The PC-ABS lid of a cleaning robot swings up 100° on two of these arms; we need 400,000 a year. Datum is the swing axis, x rearward, y up, lid shut.

- The deck's slot for the arm is 16.5 mm wide. Beside it, on both sides, cradles 4.1 mm wide and 4.2 mm long carry the axis. Further forward, from x = −13.7 to −8.3, the slot widens to 24.9 mm.
- A fixed panel covers the axis: underside at y = 3.5, top at y = 5.5, rear edge at x = 6.8. Keepers under it reach down to y = 2.1 and shut the cradles over the axis.
- A roof lies below, at y = −13.5.
- The lid's underside has a pocket for the arm, 16.2 mm wide, from x = 12 to 29.1, its floor at y = 3.5.
- The open lid must stop on ribs that face forward at x = 3.9, from the roof up to y = −8.5, and stand 8.5 to 10.9 mm either side of the arm's middle.

Worst load is 10 N on the open lid's edge, 166 mm from the axis, shared by both arms.

The panel sits over the axis, so a straight arm would hit it. The arm has to dive under the panel's edge and come up behind it: a goose neck. The panel's far corner is √(6.8² + 5.5²) = 8.75 mm from the axis and the roof 13.5 mm, so the neck runs between radii of 9.2 and 13.2 mm.

A flat tongue fills the lid's pocket and is welded there, which is why the arm is PC-ABS like the lid. An 11 mm tail carries a second pair of 4 mm pins; at 100° they stand against the ribs.

The push gives 5 N × 166 mm = 830 N mm per arm. The thinnest place, where the spoke from the axis meets the neck, is 2.9 mm by 16 mm and sees about 37 MPa. That is below the plastic's yield, but not by a wide margin.

The arm is injection moulded and parted in its middle plane, so all four pins draw without slides.

The part in OpenSCAD (millimetres):

```openscad
// Hinge arm. A goose neck about its pivot; x is rearward and y is up. The pins on its tail stop on ribs of the chassis

$fn = 96;
eps = 0.001;

DECK_Z = 63;
DRAFT = 0.6;

HINGE_Y = -7;
HINGE_Z = 59.5;
HINGE_W = 16;
HINGE_TAIL = 11;
LID_OPEN = 100;

under = DECK_Z - HINGE_Z;
inside = 9.2;
outside = 13.2;
pins = [[0, 0], [-HINGE_TAIL, 0]];
inset = HINGE_W / 2 * tan(DRAFT);

function polar(r, angle) = [r * cos(angle), r * sin(angle)];

// A convex outline across the width of the arm; it narrows by the draft from the middle to both sides.
module drafted() {
    hull() {
        linear_extrude(eps, center = true) children();
        linear_extrude(HINGE_W, center = true) offset(delta = -inset) children();
    }
}

// The curved neck, from the x axis round to the pad.
module neck() {
    intersection() {
        rotate_extrude()
            polygon([
                [inside, 0], [inside + inset, -HINGE_W / 2],
                [outside - inset, -HINGE_W / 2], [outside, 0],
                [outside - inset, HINGE_W / 2], [inside + inset, HINGE_W / 2]
            ]);
        drafted()
            polygon([[0, 0], for (angle = [-LID_OPEN, -45, 14]) polar(20, angle + LID_OPEN)]);
    }
}

// The web from the pivot to the start of the neck.
module web() {
    drafted()
        polygon([[0, -2], [inside + 1, 0], [outside - 1, under - 0.8], [3, under - 0.8], [0, 2]]);
}

// Drafted pins, 4 across where they leave the sides; their cones run on into the arm.
module posts() {
    for (p = pins, side = [0, 1])
        translate(p)
            mirror([0, 0, side])
                cylinder(h = HINGE_W / 2 + 4, r1 = 2 + inset, r2 = 2 - 4 * tan(DRAFT));
}

union() {
    rotate([0, 0, -LID_OPEN]) {
        neck();
        web();
    }

    // pad under the deck
    drafted()
        translate([inside, under - 4]) square([22 - HINGE_Y - inside, 4]);

    // tail
    drafted()
        translate([-HINGE_TAIL, -2]) square([HINGE_TAIL, 4]);
    for (p = pins)
        translate(p) drafted() circle(2.2);

    posts();
}
```
